On each flank of a 248 g ducted drone, a brace ties the propeller guard's waist to the main plate, whose underside lies 12 mm above the guard's deck and whose edge is 24.8 mm from the centre line. Measured outward from that line, one M2 screw comes down through the plate at 22.6 and two come up through the guard at 26.5 and 47.5, each with 2.5 mm of thread to spare for the brace; the controller board reaches out to 20.2 beside it, and propeller tips pass 6.3 mm to either side of the brace's mid-plane. It must hold the guard when the craft bumps a wall at 1 m/s (0.12 J), and 12,000 are needed a year.

The outer guard screw lies 22.7 mm beyond the plate's edge, so the brace works as a bracket. A triangle suits that: it is deepest beside the plate, where bending is greatest, and falls to 4.7 mm at the outer end. It even rises past the plate's underside, 0.8 mm clear of the edge.

I mill it from 6061-T6, 4 mm thick. That leaves 1 mm of metal on each side of an M2 thread and over 4 mm to the propeller tips. Two triangular windows take out metal and leave a diagonal web between the inner foot and the top.

The three threads are 3.4 deep in 4.1 holes, more than the 2.5 mm the screws bring. The top hole sets the height of the inner window: its upper edge lies 6.9 mm above the deck, which leaves 1 mm of metal under the hole's full diameter. At 8.6, the hole would break into the window over its last 0.6 mm, where the drill can wander and leave a burr. The window's outer corner lies at 27.3, which keeps its slanted edge 1 mm from the inner foot's hole; at 29.2, that edge would tilt to within 0.5 mm of it. All edges of both flat faces have a 0.5 bevel.

The model, in FreeCAD:

```python
"""Side brace. Drawn flat: x outward, y up."""

import math

import FreeCAD as App
import Part
from FreeCAD import Vector

POST_H = 12
M2 = 2
M2_PILOT = 1.6
BRACE_TOP_X, BRACE_FOOT_X = 22.6, (26.5, 47.5)
BRACE_T, BRACE_BEVEL = 4, 0.5
BRACE_EDGE = [(20.6, POST_H, 0.6), (20.6, 3, 2), (23.8, 0, 2), (51.8, 0, 0.6), (49, 4.7, 0.8), (25.6, 14.8, 0.6), (25.6, POST_H, 0.8)]
BRACE_WINDOWS = [[(22.8, 6.9, 0.9), (22.8, 2.9, 0.9), (27.3, 6.9, 0.9)], [(28.4, 2.6, 0.9), (46.5, 2.6, 0.9), (33, 9, 1.2)]]
THREAD_DEPTH, DRILL_DEPTH = 3.4, 4.1  # M2 holes, from the mouth; the top one ends 1 mm above the inner window


def outline(corners):
    """A face through corners (x, y, radius)."""
    points = [Vector(x, y, 0) for x, y, radius in corners]
    arcs = []
    for i, (x, y, radius) in enumerate(corners):
        corner = points[i]
        back = (points[i - 1] - corner).normalize()
        ahead = (points[(i + 1) % len(points)] - corner).normalize()
        half = back.getAngle(ahead) / 2
        setback = radius / math.tan(half)
        middle = (back + ahead).normalize() * (radius / math.sin(half) - radius)
        arcs.append(Part.Arc(corner + back * setback, corner + middle, corner + ahead * setback).toShape())
    edges = []
    for arc, following in zip(arcs, arcs[1:] + arcs[:1]):
        edges.append(arc)
        edges.append(Part.LineSegment(arc.Vertexes[-1].Point, following.Vertexes[0].Point).toShape())
    return Part.Face(Part.Wire(edges))


def plate(corners):
    """The outline as a plate, centred on z = 0."""
    return outline(corners).translated(Vector(0, 0, -BRACE_T / 2)).extrude(Vector(0, 0, BRACE_T))


brace = plate(BRACE_EDGE)
for window in BRACE_WINDOWS:
    brace = brace.cut(plate(window))
rims = [e for e in brace.Edges if abs(abs(e.CenterOfMass.z) - BRACE_T / 2) < 1e-4]
brace = brace.makeChamfer(BRACE_BEVEL, rims)

for x in BRACE_FOOT_X:
    brace = brace.cut(Part.makeCylinder(M2 / 2, THREAD_DEPTH, Vector(x, 0, 0), Vector(0, 1, 0)))
    brace = brace.cut(Part.makeCylinder(M2_PILOT / 2, DRILL_DEPTH, Vector(x, 0, 0), Vector(0, 1, 0)))
top = Vector(BRACE_TOP_X, POST_H, 0)
brace = brace.cut(Part.makeCylinder(M2 / 2, THREAD_DEPTH, top, Vector(0, -1, 0)))
brace = brace.cut(Part.makeCylinder(M2_PILOT / 2, DRILL_DEPTH, top, Vector(0, -1, 0)))

result = brace
Part.show(result)
```
